- Rear half of a knife head's electronics box; the lid meets it at z = 14, and its 3 mm thread-forming screws at (±22, ±33.25) reach down to z = 2. Datum: middle of its back, Y up, Z out.
- Block: touches the back below y = −16.75, with a ledge at −36.25. M3 threads at (±18, −22.25) and (±16.5, −29.75), under a 2 mm steel plate. Sensor leads leave an 8.5 mm hole at (9, −29.75).
- Board: back at z = 7.4, M3 screws at (±18.5, −11) and (±16.65, 26.13).
- Socket: 39.2 x 12.5 mm, through the top, centred at z = 15.25.
- A motor stands 4 mm behind the upper part. Its leads, with a 10 x 4 mm plug, arrive at y = 16; fan air must leave towards it.
- A second motor's leads come from below, x ±4, z 8.6, with their plug already on.
- Cable tug: 100 N outwards at the socket.
- Width 60 at most; 300 a year.

Bosses, a hook and a slotted spigot in one shell would make a costly mould for 300 a year, so it is powder-printed in PA12, back down, with 2 mm walls.

The tug decides the lower end. 100 N, 70 mm above the tipping edge, puts about 260 N on each upper screw. So the wall there becomes a 3.2 mm pad from side to side, under the steel plate.

Leads are laid in where possible. The sensor's run in a 4 mm slot that is open to the lower edge, through a spigot that also locates the box in the block's hole. The second motor's drop into a notch that is open until the lid goes on. The first motor's plug passes a 14 x 9 mm window, and a hook keeps its leads down while the board goes in.

Seven slots, 16 x 2 mm, let the air out. Four bosses take threaded inserts for the board. Corner posts take the lid's screws, which bite below the socket's opening. Their 2.4 mm pilot holes all reach z = 1.5, the lower two through the pad: if it filled them up to z = 3.2, the screws would strike its plastic 1.2 mm before the lid closes.

CAD program (CadQuery, mm):

```python
"""Box base. The shell on the block. Origin: the middle of its back."""

import cadquery as cq

UP = (True, True, False)
M3_CLEAR = 3.4
PRINT_GAP = 0.25
STEER_OUTLET = 33
BLOCK = 50
LEDGE = 19.5
HALF = BLOCK / 2
POCKET = 40
BOX_SCREWS = [(side * y, depth) for side in (-1, 1) for y, depth in ((18, 5.5), (16.5, 13))]  # the upper two stand wider, clear of the motor flange
SIDE_WALL = HALF - POCKET / 2
LEAD_HOLE, LEAD_WAY, LEAD_Y, LEAD_DEPTH = 8.5, 4, 9, 13  # sensor leads
PCB_T = 1.6
BOX_W, BOX_H, BOX_R, BOX_EDGE = 50, 72.5, 3, 2
BASE_H = 14
WALL = 2
BOX_RISE = BOX_H / 2 - LEDGE  # its middle above the top of the block
CORNER_SCREWS = (BOX_W - 2 * BOX_R, BOX_H - 2 * BOX_R)
CORNER_PILOT = 2.4
CORNER_DEPTH = 12.5
POST_OPENING = 2.6
MOUNT_PAD_L = 18
MOUNT_PAD_H = 3.2
PLATE_T = 2
COLLAR_WALL = 1
BOARD_BOSS_D = 8.5
INSERT_D = 4
INSERT_DEPTH = 5.5
VENTS, VENT_W, VENT_H, VENT_PITCH, VENT_Y = 7, 16, 2, 3.6, -2  # air outlet
PLUG_WINDOW = (14, 9)  # passes the steering motor's plug
LEAD_NOTCH_X, LEAD_NOTCH_Z = -5.5, 6  # for the stroke motor's leads
HOOK_X, HOOK_W, HOOK_L, HOOK_T, HOOK_GAP = 12.5, 3, 11, 1.5, 3  # keeps the steering leads down while the board goes in
DSUB_Z, DSUB_FLANGE, DSUB_POSTS = 15.25, (39.2, 12.5, 1), 33.3
DSUB_EAR_DROP = 10.12
BOARD_TOP = DSUB_Z - DSUB_FLANGE[1] / 2
BOARD_SCREWS = [(x, -11) for x in (-18.5, 18.5)]
EAR_SCREWS = [(x * DSUB_POSTS / 2, BOX_H / 2 - DSUB_EAR_DROP) for x in (-1, 1)]
STEER_SOCKET = (10.5, 15.25)


def bore(body, z, spots, d, depth):
    """Holes that go down into the body from the height z."""
    return body.cut(cq.Workplane(origin=(0, 0, z)).pushPoints(spots).circle(d / 2).extrude(-depth))


def square(w, h):
    return [(i * w / 2, j * h / 2) for i in (-1, 1) for j in (-1, 1)]


def box_room():
    """The inside of the box, less its four corner posts."""
    floor = cq.Workplane(origin=(0, 0, WALL))
    posts = (
        floor.pushPoints(square(BOX_W, BOX_H))
        .rect(4 * BOX_R, 4 * BOX_R)
        .extrude(BASE_H)
        .edges("|Z")
        .fillet(BOX_R)
    )
    return floor.rect(BOX_W - 2 * WALL, BOX_H - 2 * WALL).extrude(BASE_H).cut(posts)


def cut_socket_window(body):
    """The way for the socket's housing, through the top wall and past two posts, which it lays open to their screws."""
    top, high = cq.Workplane(origin=(0, BOX_H / 2 - BOX_R, DSUB_Z)), DSUB_FLANGE[1] + 2 * PRINT_GAP
    return body.cut(top.box(DSUB_FLANGE[0] + 2 * PRINT_GAP, 2 * BOX_R, high)).cut(
        top.box(CORNER_SCREWS[0], POST_OPENING, high)
    )


BOX_MOUNTS = [(y, -depth - BOX_RISE) for y, depth in BOX_SCREWS]
STEER_LEADS_Y = STEER_OUTLET - BOX_RISE
SENSOR_LEADS_Y = -LEAD_DEPTH - BOX_RISE


def lead_slot(width):
    """From the sensor's leads down to the edge of the box, so that they are laid in and not threaded."""
    return (
        cq.Workplane(origin=(LEAD_Y, SENSOR_LEADS_Y - LEAD_DEPTH / 2, 0))
        .slot2D(LEAD_DEPTH + width, width, 90)
        .extrude(BASE_H, both=True)
    )


seat = BOARD_TOP - PCB_T
base = (
    cq.Workplane()
    .box(BOX_W, BOX_H, BASE_H, centered=UP)
    .edges("|Z")
    .fillet(BOX_R)
    .faces("<Z")
    .edges()
    .fillet(BOX_EDGE)
    .cut(box_room())
)
base = cut_socket_window(base)
# The lid's screws take hold under the socket's level
base = bore(base, BASE_H, square(*CORNER_SCREWS), M3_CLEAR, BASE_H - BOARD_TOP + PRINT_GAP)

# A pad from wall to wall lies under the clamp plate, and bosses carry the board
base = base.union(
    cq.Workplane(origin=(0, WALL + (MOUNT_PAD_L - BOX_H) / 2, WALL))
    .box(BOX_W - 2 * WALL, MOUNT_PAD_L, MOUNT_PAD_H - WALL, centered=UP)
)
base = bore(base, BASE_H, square(*CORNER_SCREWS), CORNER_PILOT, CORNER_DEPTH)  # after the pad, which would fill the lower two
base = bore(base, MOUNT_PAD_H, BOX_MOUNTS, M3_CLEAR, MOUNT_PAD_H)
base = base.union(
    cq.Workplane(origin=(0, 0, WALL))
    .pushPoints(BOARD_SCREWS + EAR_SCREWS)
    .circle(BOARD_BOSS_D / 2)
    .extrude(seat - WALL)
)
base = bore(base, seat, BOARD_SCREWS + EAR_SCREWS, INSERT_D, INSERT_DEPTH)

# Air outlet toward the steering motor, and window and hook for its leads
vents = (
    cq.Workplane(origin=(0, VENT_Y, 0))
    .rarray(VENT_W, VENT_PITCH, 1, VENTS)
    .slot2D(VENT_W, VENT_H)
    .extrude(MOUNT_PAD_H)
)
window = (
    cq.Workplane(origin=(0, STEER_LEADS_Y, 0))
    .box(*PLUG_WINDOW, MOUNT_PAD_H, centered=UP)
    .edges("|Z")
    .fillet(1)
)
base = base.cut(vents).cut(window)
base = base.union(
    cq.Workplane(origin=(HOOK_X, STEER_SOCKET[1] + (HOOK_T - HOOK_L) / 2, WALL))
    .box(HOOK_W, HOOK_T, HOOK_GAP, centered=UP)
).union(
    cq.Workplane(origin=(HOOK_X, STEER_SOCKET[1], WALL + HOOK_GAP))
    .box(HOOK_W, HOOK_L, HOOK_T, centered=UP)
)

# A slotted spigot locates the box; it and its collar keep the sensor's leads off the block and the plate
leads = cq.Workplane(origin=(LEAD_Y, SENSOR_LEADS_Y, 0))
base = (
    base.union(leads.circle(LEAD_HOLE / 2 - PRINT_GAP).extrude(-SIDE_WALL))
    .union(leads.circle(LEAD_WAY / 2 + COLLAR_WALL).extrude(MOUNT_PAD_H + PLATE_T))
    .cut(lead_slot(LEAD_WAY))
)

# The stroke motor's leads come in by a notch that is open while the lid is off
base = base.cut(
    cq.Workplane(origin=((LEAD_NOTCH_X + LEAD_Y) / 2, (WALL - BOX_H) / 2, LEAD_NOTCH_Z))
    .box(LEAD_Y - LEAD_NOTCH_X, WALL, BASE_H, centered=UP)
)

result = base
```
